A short pipe carries a hand valve on the side of a gas unit and brings nitrogen through at 60 bar, up to 30 g/s. It sits in two 8.1 mm sockets, joined for good and gas-tight; measured from the unit's axis, their floors lie at 6.3 and 48 mm. The inner socket's mouth is 12.5 mm from the axis on one side of the unit and 13 mm on the other. Someone may knock the valve's port, 93.5 mm from the axis, with 50 N, and the pipe alone must bear it. Ten are needed a year.

Bending decides the wall. The knock acts up to 81 mm from the socket's mouth, which gives 50 × 81 = 4,050 N mm. An 8 mm tube with a 4 mm bore has a section modulus of 47 mm³, so it sees 86 MPa, well under the yield of 304 even after brazing has softened it. With a 1 mm wall the stress would be 118 MPa; I prefer the margin, as people will lean on these valves.

The 4 mm bore has 12.6 mm², ample for 30 g/s at 60 bar, and the pressure itself puts only about 10 MPa into the wall. Drawn tube comes at the right diameter, so I only cut it to 41.7 mm, face both ends and chamfer them by 0.3 mm to enter the sockets. The 0.05 mm gap all round draws in silver brazing filler.

The part in CadQuery (millimetres):

```python
"""Side pipe. z runs outward along it from its inner end, which lies 6.3 mm from the unit's axis."""

import cadquery as cq

EDGE = 0.3
PORT_RING_T = 1.5
PIPE_D = 8
PIPE_BORE = 4
PIPE_FOOT = 6.3
PIPE_IN = 5.5
ADAPTER_L = 15.5
VALVE_OUT = 70
VALVE_L = 21
ADAPTER_OUT = VALVE_OUT - VALVE_L / 2 - PORT_RING_T - ADAPTER_L
PIPE_L = ADAPTER_OUT + PIPE_IN - PIPE_FOOT

pipe = (
    cq.Workplane("XY")
    .circle(PIPE_D / 2)
    .extrude(PIPE_L)
    .edges("%CIRCLE")
    .chamfer(EDGE)
    .faces(">Z")
    .workplane()
    .hole(PIPE_BORE)
)

result = pipe
```
